A hand turns the worm shaft of a rotary table through this part, by its rim or by two pegs with up to 25 N on one, among chips and cutting oil. From the shaft's shoulder outward, the shaft's end is 9.97 mm across and 32.95 mm long, with a 90 degree conical dimple 2.2 mm deep at 28.35 mm; a 12 x 18 mm thrust washer runs against the part at the shoulder, with 0.05 mm end play that must not grow, and a dial of 20 mm bore turns on the part, reaching to 21.8 mm. The pegs' knurled shanks, 6.025 x 9 mm, go in from the outer side, 24 mm either side of the axis; the worm pulls the shaft inward with up to 222 N (4 N m at an 18 mm wheel radius), the machine's table comes within 33.5 mm of the axis, and 2,000 are needed a year.

The end play stays put if the hub sits hard against the shaft's shoulder. An M5 cone-point screw sees to that: its thread lies 28.45 mm from the hub's end, 0.1 mm beyond the dimple, so tightening draws the wheel inward. The cone also carries the 222 N pull and the crank's 25 N x 24 mm = 0.6 N m. The screw hole lies square to the pegs, as in line it would cut into a peg hole.

The hub is 19.95 mm across for the dial and 21.95 mm long, which keeps the wheel 0.15 mm clear of it. At 63 mm, the rim passes the machine's table with 33.5 - 31.5 = 2 mm to spare; its diamond knurl grips in oil. The 14 mm thickness leaves 2.2 mm of steel behind the points of the 10 mm deep peg holes. Wheel and hub are turned as one piece from free-cutting steel bar, then blackened.

The model, in build123d:

```python
"""Handwheel.

z = 0 is the wheel's inner face and z points outward; the hub's end, which meets the shaft's shoulder, is at z = -21.95.
CONE_AT, HAND_AT and SLEEVE_END (the end of the sleeve in which the shaft runs) are measured along the shaft from the middle of the worm.
"""

from math import cos, radians, sin, tan
from build123d import *

LEAD_IN = 0.5
END_D = 10
END_PLAY = 0.05
SHIM_T = 1
CONE_AT = 97.5
SLEEVE_END = 68
HAND_D = 63
HAND_AT = 91
HAND_W = 14
HAND_CHAMFER = 1.2
HAND_HUB = 20
KNURL_TEETH, KNURL_PITCH, KNURL_VEE, KNURL_DEEP = 80, 2.5, 120, 0.5  # cut diamond knurl; pitch and vee lie along the axis
HUB_FIT, HUB_BEVEL = HAND_HUB - 0.05, 0.4  # the hub carries the dial
PEG_AT = 24
PEG_SHANK = 6
PEG_IN = 9
HUB_L = HAND_AT - SLEEVE_END - SHIM_T - END_PLAY
UP = (Align.CENTER, Align.CENTER, Align.MIN)
DOWN = (Align.CENTER, Align.CENTER, Align.MAX)


def polar(radius, angle):
    return radius * cos(radians(angle)), radius * sin(radians(angle))


def radial(angle, radius, z):
    """A plane that looks outward from the z axis."""
    return Plane((*polar(radius, angle), z), x_dir=(*polar(1, angle + 90), 0), z_dir=(*polar(1, angle), 0))


def turned(*outline):
    """A solid of revolution about z from (diameter, z) corners."""
    with BuildPart() as solid:
        with BuildSketch(Plane.XZ):
            Polygon(*[(d / 2, z) for d, z in outline], align=None)
        revolve(axis=Axis.Z)
    return solid.part


def drilled(d, depth, point=140):
    """A blind hole down from z = 0, with the drill's point."""
    return turned((0, 0), (d, 0), (d, -depth), (0, -depth - d / 2 / tan(radians(point / 2))))


def diamonds():
    """A drum covered with four-sided pyramids, a little wider than the handwheel."""
    rows, rise = int(HAND_W / KNURL_PITCH) + 1, KNURL_PITCH / 2 / tan(radians(KNURL_VEE / 2))
    at = lambda i, j: (*polar(HAND_D / 2 - KNURL_DEEP + rise * ((i + j) % 2) * (abs(j) < rows), 180 * i / KNURL_TEETH), (HAND_W + j * KNURL_PITCH) / 2)
    facets = [[at(i, j) for i in range(2 * KNURL_TEETH)] for j in (-rows, rows)]
    for i in range(2 * KNURL_TEETH):
        for j in range(-rows, rows):
            a, b, c, d = at(i, j), at(i + 1, j), at(i + 1, j + 1), at(i, j + 1)
            facets += [(a, b, d), (b, c, d)] if (i + j) % 2 else [(a, b, c), (a, c, d)]
    return Solid(Shell([Face(Wire.make_polygon(corners)) for corners in facets]))


with BuildPart() as wheel:
    Cylinder(HAND_D / 2, HAND_W, align=UP)
    chamfer(wheel.edges().filter_by(GeomType.CIRCLE), HAND_CHAMFER)
    with Locations((0, 0, HAND_W)):
        CounterSinkHole(END_D / 2, END_D / 2 + LEAD_IN, counter_sink_angle=90)
        with Locations((0, PEG_AT), (0, -PEG_AT)):
            add(drilled(PEG_SHANK, PEG_IN + 1, 118), mode=Mode.SUBTRACT)
    with Locations(radial(0, HAND_D / 2, CONE_AT - HAND_AT)):  # M5 at the bottom of a clear hole
        add(drilled(5.5, HAND_D / 4), mode=Mode.SUBTRACT)
        Cylinder(5 / 2, HAND_D / 2, align=DOWN, mode=Mode.SUBTRACT)
    add(diamonds(), mode=Mode.INTERSECT)
    add(turned((END_D, 0), (END_D, HUB_BEVEL - HUB_L), (END_D + 2 * HUB_BEVEL, -HUB_L), (HUB_FIT, -HUB_L), (HUB_FIT, 0)))

result = wheel.part
```
